Oil for the bearings at the far end of a long tapered gearbox housing has to cross the inside of that housing, below a shaft 66 mm across that turns at 2,008 rpm. Measured from the housing's wide end and the shaft's axis, the supply socket opens at x = 118, 32 mm to one side and 81 mm below, is 13 mm deep and points at 16° from upright; the receiving socket is level and starts at x = 1,007, 60 mm straight below the axis. Both are 6.2 mm bores, the line feeds a 1.6 mm jet at 4 bar with hot oil, and 24 are needed a year.

The jet passes about 0.65 × 2.0 mm² × 29 m/s = 2.3 l/min. A 6 mm tube with a 1 mm wall leaves a 4 mm bore, where the oil runs at 3 m/s. Over 0.9 m that costs about half a bar with hot oil, so most of the pressure is left for the jet.

I bend it from one length of 316 tube, since a joint inside the closed housing could never be reached. It needs only two bends, both at 12 mm radius, twice its diameter. The first turns from the slanted socket to the long run, the second levels the last 58 mm.

The tube enters the supply socket by 12 mm and the receiving socket by 8 mm. Retaining compound fills the 0.1 mm of play all round, and so holds and seals both ends. Between the bends it runs straight, and at its closest it stays 24 mm clear of the shaft. The long run needs a clip at mid-length, for which the housing has no place yet. Full of oil and held only at its ends, 889 mm apart, its lowest natural frequency would be 3.56 × √(9.85 N m² / 0.137 kg/m) / (0.889 m)² = 38 Hz. That is only 14% above the shaft's 33.5 Hz, so the tube could shake until it cracks and starves the bearings. I therefore ask the housing's designer for a boss on its floor at x = 560, straight below the shaft: 14 mm across, its top 68 mm below the axis, with an M5 thread 10 mm deep. A clip with an FKM cushion, which bears hot oil, holds the tube 13 mm to the side of that screw. It is screwed down through the wide end, before the housing goes over the shaft. Each half of the run is then at most 447 mm long, which lifts the frequency to about 2.45 × √(9.85 N m² / 0.137 kg/m) / (0.447 m)² = 104 Hz. The vibration should still be checked on the first unit.

The part in OpenSCAD (millimetres):

```openscad
// Nose tube. Leads oil along the floor of the taper to the nose bearings.
// The long run needs a clip at x = 560, on a boss that the taper's floor has yet to get.

$fn = 96;
eps = 0.01;

X_TAPER = 2220;
X_NOSE = 3305;
SEALED_SPIGOT = 8;
NOSE_BEARING = [65, 100, 18];
TUBE_SOCKET = 8;
PIPE_WALL = 1;
PIPE_BEND = 2;
TAPER_LENGTH = X_NOSE - X_TAPER;
BARREL_Z = 35;
ROOT_R = 148;
NOSE_R = 82;
NOSE_TUBE_D = 6;
NOSE_TUBE_R = 60;
NOSE_SEAT = -SEALED_SPIGOT - 2 * NOSE_BEARING[2];  // the shoulder of both nose bearings

// A point at radius r from the shaft.
function radial(x, r, clock) = [x, -r * sin(clock), r * cos(clock)];

// Height of the middle and radius of the tapered housing, x from its root.
function taper_at(x) =
    let (t = x / TAPER_LENGTH)
    [BARREL_Z * (1 - t), ROOT_R + (NOSE_R - ROOT_R) * t];

function on_taper(x, clock, lift = 0) =
    let (t = taper_at(x))
    [0, 0, t[0]] + radial(x, t[1] + lift, clock);

function unit(v) = v / norm(v);
function heading(points, i) = unit(points[i + 1] - points[i]);
function bend_angle(points, i) = acos(heading(points, i - 1) * heading(points, i));

// Round bar from point a to point b.
module rod(a, b, d) {
    v = b - a;
    translate(a)
        rotate([0, acos(v[2] / norm(v)), atan2(v[1], v[0])])
            cylinder(d = d, h = norm(v));
}

// Round bend that rounds the corner p between the directions u and v.
module elbow(p, u, v, d, radius) {
    angle = acos(u * v);
    n = unit(v - (u * v) * u);  // from the start of the bend to its centre
    w = cross(u, n);
    c = p - u * radius * tan(angle / 2) + n * radius;
    multmatrix([
        [-n[0], u[0], w[0], c[0]],
        [-n[1], u[1], w[1], c[1]],
        [-n[2], u[2], w[2], c[2]],
        [0, 0, 0, 1]
    ])
        rotate_extrude(angle = angle)
            translate([radius, 0])
                circle(d = d);
}

// Round bar along the points, longer by over at both ends.
module bent_rod(points, d, radius, over = 0) {
    last = len(points) - 1;
    trim = [for (i = [0 : last])
        i == 0 || i == last ? -over : radius * tan(bend_angle(points, i) / 2) - eps];

    for (i = [0 : last - 1]) {
        u = heading(points, i);
        rod(points[i] + u * trim[i], points[i + 1] - u * trim[i + 1], d);
    }
    for (i = [1 : last - 1])
        elbow(points[i], heading(points, i - 1), heading(points, i), d, radius);
}

module bent_tube(points, d, wall, radius) {
    difference() {
        bent_rod(points, d, radius);
        bent_rod(points, d - 2 * wall, radius, over = 1);
    }
}

TAPER_SEAT = TAPER_LENGTH + NOSE_SEAT;
NOSE_FEED = [118, 164, 4];  // x, clock and lift of the port on the taper
NOSE_SOCKET_X = TAPER_SEAT - 34;
NOSE_TUBE = [
    for (z = [16, 44]) on_taper(NOSE_FEED[0], NOSE_FEED[1], NOSE_FEED[2] - z),
    for (x = [-50, TUBE_SOCKET]) [NOSE_SOCKET_X + x, 0, -NOSE_TUBE_R]
];

bent_tube(NOSE_TUBE, NOSE_TUBE_D, PIPE_WALL, PIPE_BEND * NOSE_TUBE_D);
```
